- Closes the open side of a small sheet metal box that houses a machine's regulator, solenoid valve and tubing.
- The opening measures 92 mm from front to back and 207 mm in height, inside walls of 1.5 mm sheet.
- Datum: the rim of the opening, and the box's outer front face. An M12 panel nut, 18 mm across flats, sits under the top wall, 19 mm in from the rim and 27 mm from the front. A like nut on the bottom wall is 27 mm in from the rim. Each of these two walls has two 3.6 mm holes for M3 screws, 8 mm in from the rim and 10 mm from the box's front and rear faces.
- The lid should end flush with the rim and leave the side plain.
- It comes off whenever a tube is changed, so its fixings must last. Indoor use, no load.
- 200 a year.

The lid has to sit inside the walls to end flush, so I make it a flat panel with a 13 mm flange at the top and bottom only. It is folded from 1.5 mm steel like any small cover at this volume. At 91.2 mm from front to back it has 0.4 mm of play on each side. In height it measures 206.2 mm over the flanges. At 207 mm, the same as the opening, it would have no play, and powder coating adds over 0.1 mm, so it would jam. The smaller size leaves 0.4 mm at each flange for the screws to draw shut. The flanges' inner faces lie 3.4 mm in from the box's outer faces, so the cuts for the notch and the nut holes go 4.5 mm in to pass through them.

Screws come in through the box's top and bottom walls, which leaves the visible side plain. In 1.5 mm of sheet an M3 thread would have only three turns and would soon strip, so each flange has two 4.2 mm holes for clinch nuts, 8 mm in from the face.

The panel nut under the top wall reaches to within 9 mm of the rim and would foul the flange. A notch 25 mm long clears it and still leaves metal round the nearby clinch nut. The bottom nut begins 16 mm in, so that flange stays whole. Tumbling and powder coating finish it.

The part in build123d (millimetres):

```python
"""Air box lid, as it sits in the box: the rim is at x = -76, the box's outer front face at y = 0 and its underside at z = 0."""

from build123d import *

UP = (0, 0, 1)
DOWN = (0, 0, -1)
RIGHT = (1, 0, 0)
REAR = (0, 1, 0)
ON_FLOOR = (Align.CENTER, Align.CENTER, Align.MIN)
SHEET = 1.5
CLINCH_D = 4.2
AIR_W = 76
AIR_H = 210
AIR_D = 95
AIR_OUTLETS = [(-57, 27), (-20, 67)]
LID_HOLES = [(-68, y) for y in (10, AIR_D - 10)]


def facing(way, points):
    """Places on a face that looks along way."""
    return [Plane(p, z_dir=way).location for p in points]


def level(z, points, way=UP):
    return facing(way, [(x, y, z) for x, y in points])


def rod(d, z0, z1, places=((0, 0, 0),), mode=Mode.ADD):
    with Locations(*places), Locations((0, 0, z0)):
        Cylinder(d / 2, z1 - z0, align=ON_FLOOR, mode=mode)


def drill(places, d, depth):
    rod(d, -depth, 0, places, Mode.SUBTRACT)


def outline(corners):
    """A face from corners (x, y) or (x, y, radius)."""
    if sum(a[0] * b[1] - a[1] * b[0] for a, b in zip(corners, [*corners[1:], corners[0]])) < 0:
        corners = corners[::-1]
    with BuildSketch() as sketch:
        Polygon(*[c[:2] for c in corners], align=None)
        for corner in corners:
            if len(corner) > 2:
                fillet(sketch.vertices().sort_by_distance((*corner[:2], 0))[0], corner[2])
    return sketch.sketch


def oblong(w, h, r, at=(0, 0)):
    with BuildSketch() as sketch:
        with Locations(at):
            if 2 * r < min(w, h):
                RectangleRounded(w, h, r)
            else:
                SlotOverall(max(w, h), min(w, h), rotation=90 * (h > w))
    return sketch.sketch


def along_z(sketch, z0, z1, mode=Mode.ADD):
    extrude(Plane.XY.offset(z0) * sketch, z1 - z0, dir=UP, mode=mode)


def fold(edge, width, height, t=SHEET, wing=0):
    """A square flange, inside radius t. edge lies on the sheet's outside, x pointing out of it and z the way it folds.
    Gives the edge for a lip that folds outward from the flange's end."""
    with BuildSketch() as bend:
        with Locations((0, 2 * t)):
            Circle(2 * t)
            Circle(t, mode=Mode.SUBTRACT)
        Rectangle(2 * t, 2 * t, align=Align.MIN, mode=Mode.INTERSECT)
    section = Plane(edge.origin, x_dir=edge.x_dir, z_dir=-edge.y_dir)
    extrude(section * bend.sketch, width / 2, both=True)
    extrude(section * outline([(t, 2 * t), (2 * t, 2 * t), (2 * t, height), (t, height)]), width / 2 + wing, both=True)
    return Plane(edge.from_local_coords((t, 0, height)), x_dir=edge.z_dir, z_dir=edge.x_dir)


def pan(floor, length, width, walls, lips=(0, 0, 0, 0)):
    """A folded box that stands on floor; walls and lips toward +x, -x, +y, -y."""
    flat = (length - 4 * SHEET, width - 4 * SHEET)
    with Locations(floor):
        Box(*flat, SHEET, align=ON_FLOOR)
    for k, out in enumerate((floor.x_dir, -floor.x_dir, floor.y_dir, -floor.y_dir)):
        if walls[k]:
            edge, span = Plane(floor.origin + out * flat[k // 2] / 2, x_dir=out, z_dir=floor.z_dir), flat[1 - k // 2]
            end = fold(edge, span, walls[k] - 2 * SHEET * bool(lips[k]), wing=(2 * SHEET, SHEET - 0.5)[k // 2] * all(walls))
            if lips[k]:
                fold(end, span, lips[k])


def lid_screws():
    return level(AIR_H, LID_HOLES) + level(0, LID_HOLES, DOWN)


with BuildPart() as part:
    # 0.4 of play to each wall of the box; the cuts start at its outer faces and pass through the flanges
    pan(Plane((-AIR_W, AIR_D / 2, AIR_H / 2), x_dir=REAR, z_dir=RIGHT), AIR_D + 2 * SHEET - 0.8, AIR_H - 2 * SHEET - 0.8, (0, 0, 13, 13))
    along_z(oblong(23, 25, 2, AIR_OUTLETS[0]), AIR_H - 3 * SHEET, AIR_H, Mode.SUBTRACT)
    drill(lid_screws(), CLINCH_D, 3 * SHEET)

result = part.part
```
